At a robot's elbow, a cable bundle 35 mm thick leaves the hollow hub of the lower arm along the joint's axis. I need a bracket that holds it exactly on that axis, so that the joint twists the bundle and doesn't swing it.

The hub's rim is a flat face round an opening 236 across. With the origin on the axis, it has two M6 holes at (±141, −47). The bundle sits in a standard P-clip, 16 wide, whose middle must be 62 above the rim. The clip has one M6 screw, 27.5 to the side of the bundle's centre, and its mounting face lies 20.3 from that centre.

Allow for 100 N from the cables in any direction, reversing all day. The place is open to dust and spatter. 1,500 a year.

The bracket must span 282 mm between its screws and leave the middle of the hub free. I make it a bar to one side of the axis with a tab bent up from its inner edge: one laser-cut blank of S235 and one bend.

Sheet of 6 mm gives the clip's screw a full 6 mm of thread without a nut. The bar is 304 long and 24.7 wide. A 100 N push square to the rim bends it with 100 × 282 / 4 = 7.05 N m, or 48 MPa, and moves it about half a millimetre.

The tab is 62 wide. Its face stands 20.3 from the hub's axis, and the tapped hole lies 27.5 to the side and 62 up, so the clip lands on the axis with no adjustment. The bend has a 9 mm inside radius. Rounded corners spare the cables, and black paint keeps off rust.

The part in build123d (millimetres):

```python
"""Elbow bridge."""

from math import asin, atan2, cos, degrees, dist, radians, sin
from typing import NamedTuple
from build123d import *

BACK = (1, 0, 0)
FRONT = (-1, 0, 0)
CLEARANCE = {3: 3.4, 4: 4.5, 5: 5.5, 6: 6.6, 8: 9, 10: 11, 12: 13.5, 16: 17.5}


def polar(r, angle, about=(0, 0)):
    return about[0] + r * cos(radians(angle)), about[1] + r * sin(radians(angle))


def heading(a, b):
    return degrees(atan2(b[1] - a[1], b[0] - a[0]))


def rounded(corners, inset=0):
    """An outline is a list of circles (u, v, r) that a belt runs round anticlockwise; r < 0 is a hollow.
    This gives the outline of a polygon with corners (u, v) or (u, v, radius)."""
    corners = [(*c, 0)[:3] for c in corners]
    if sum(a[0] * b[1] - a[1] * b[0] for a, b in zip(corners, corners[1:] + corners[:1])) < 0:
        corners.reverse()
    circles = []
    for k, (u, v, r) in enumerate(corners):
        come = heading(corners[k - 1], (u, v))
        turn = (heading((u, v), corners[(k + 1) % len(corners)]) - come + 180) % 360 - 180
        r = r and (max(r - inset, min(r, 3)) if turn > 0 else -max(r + inset, min(r, 3)))
        circles.append((*polar((r + inset) / cos(radians(turn / 2)), come + turn / 2 + 90, (u, v)), r))
    return circles


def oblong(u0, u1, v0, v1, r=0):
    return rounded([(u0, v0, r), (u1, v0, r), (u1, v1, r), (u0, v1, r)])


def belt(outline):
    """For each circle of an outline: where the belt meets it, the middle of its arc, where it leaves, and r."""
    ways = [heading(a, b) - degrees(asin((b[2] - a[2]) / dist(a[:2], b[:2]))) for a, b in zip(outline, [*outline[1:], outline[0]])]
    arcs = []
    for k, (u, v, r) in enumerate(outline):
        wrap = (ways[k] - ways[k - 1]) % 360 - (360 if r < 0 else 0)
        arcs.append((*(polar(r, ways[k - 1] + wrap * f - 90, (u, v)) for f in (0, 0.5, 1)), r))
    return arcs


class Bolting(NamedTuple):
    """A set of cap screws; grip is the height of their heads over the joint face."""
    spots: tuple
    size: int
    length: float
    grip: float


class Panel(NamedTuple):
    """A flat of a sheet piece: holes are (u, v, d), taps (u, v, size), and folds (from, to, angle, panel)
    leave the edge from-to on its left, in coordinates along that edge and away from it."""
    outline: list
    holes: tuple = ()
    taps: tuple = ()
    windows: tuple = ()
    folds: tuple = ()


def pierced(bolts):
    return tuple((*spot, CLEARANCE[bolts.size]) for spot in bolts.spots)


BRACKET_SHEET = 6
CLIP_WALL = 2.8
CLIP_LEG = 10
CLIP_SIZES = BASE_CLIP, TRUNK_CLIP, BRANCH_CLIP, HAND_CLIP = 40, 35, 17, 12
BRIDGE_BOLTS = Bolting(((-141, -47), (141, -47)), 6, 16, BRACKET_SHEET)
BEND = 1.5


def strip(width, length, r=0, **more):
    return Panel(rounded([(0, 0), (width, 0), (width, length, r), (0, length, r)]), **more)


def bridge(bolts, clip, height):
    """A bar across an open hub, with a tab that holds a clip on the hub's axis."""
    edge = -clip / 2 - CLIP_WALL - (BEND + 1) * bolts.grip
    tab = strip(62, height + 13, 6, taps=((20 + clip / 2 + CLIP_LEG, height, 6),))
    return Panel(oblong(-152, 152, -60, edge, 8), pierced(bolts), folds=(((-20, edge), (42, edge), 90, tab),))


BRIDGES = {name: bridge(BRIDGE_BOLTS, TRUNK_CLIP, height) for name, height in (("Cable bridge", 19), ("Elbow bridge", 47))}


def sketch(outline, plane=Plane.XY):
    """The face inside an outline."""
    with BuildSketch() as drawn:
        if len(outline) == 1:
            with Locations(outline[0][:2]):
                Circle(outline[0][2])
        else:
            arcs = belt(outline)
            with BuildLine():
                for (meets, middle, leaves, r), following in zip(arcs, arcs[1:] + arcs[:1]):
                    if r:
                        ThreePointArc(meets, middle, leaves)
                    if dist(leaves, following[0]) > 1e-6:
                        Line(leaves, following[0])
            make_face()
    face = drawn.sketch.face()
    return plane * (face if face.normal_at().Z > 0 else -face)


def fold_start(fold):
    return Location((*fold[0], 0), heading(*fold[:2]))


def fold_end(fold, thickness):
    """Where the next panel lies on the one that it is folded from."""
    height = thickness * (1 + BEND if fold[2] > 0 else -BEND)
    return fold_start(fold) * Pos(0, 0, height) * Rot(fold[2], 0, 0) * Pos(0, 0, -height)


def blank(panel):
    """A panel's face, as the laser cuts it."""
    with BuildSketch() as flat:
        add(sketch(panel.outline))
        for window in (*panel.windows, *([(u, v, d / 2)] for u, v, d in panel.holes)):
            add(sketch(window), mode=Mode.SUBTRACT)
    return flat.sketch


def folded(panel, thickness):
    with BuildPart() as piece:
        extrude(blank(panel), thickness)
        for u, v, size in panel.taps:
            with Locations((u, v, thickness)):
                Hole(size / 2, thickness)
        for fold in panel.folds:
            width, angle = dist(*fold[:2]), fold[2]
            height = thickness * (1 + BEND if angle > 0 else -BEND)
            axis = Axis((0, 0, height), BACK if angle > 0 else FRONT).located(fold_start(fold))
            revolve(fold_start(fold) * sketch(oblong(0, width, 0, thickness), Plane.XZ), axis, abs(angle))
            add(fold_end(fold, thickness) * folded(fold[3], thickness))
    return piece.part


panel = BRIDGES["Elbow bridge"]
thickness = BRACKET_SHEET

with BuildPart() as piece:
    extrude(blank(panel), thickness)
    for u, v, size in panel.taps:
        with Locations((u, v, thickness)):
            Hole(size / 2, thickness)
    for fold in panel.folds:
        width, angle = dist(*fold[:2]), fold[2]
        height = thickness * (1 + BEND if angle > 0 else -BEND)
        axis = Axis((0, 0, height), BACK if angle > 0 else FRONT).located(fold_start(fold))
        revolve(fold_start(fold) * sketch(oblong(0, width, 0, thickness), Plane.XZ), axis, abs(angle))
        add(fold_end(fold, thickness) * folded(fold[3], thickness))

result = piece.part
```
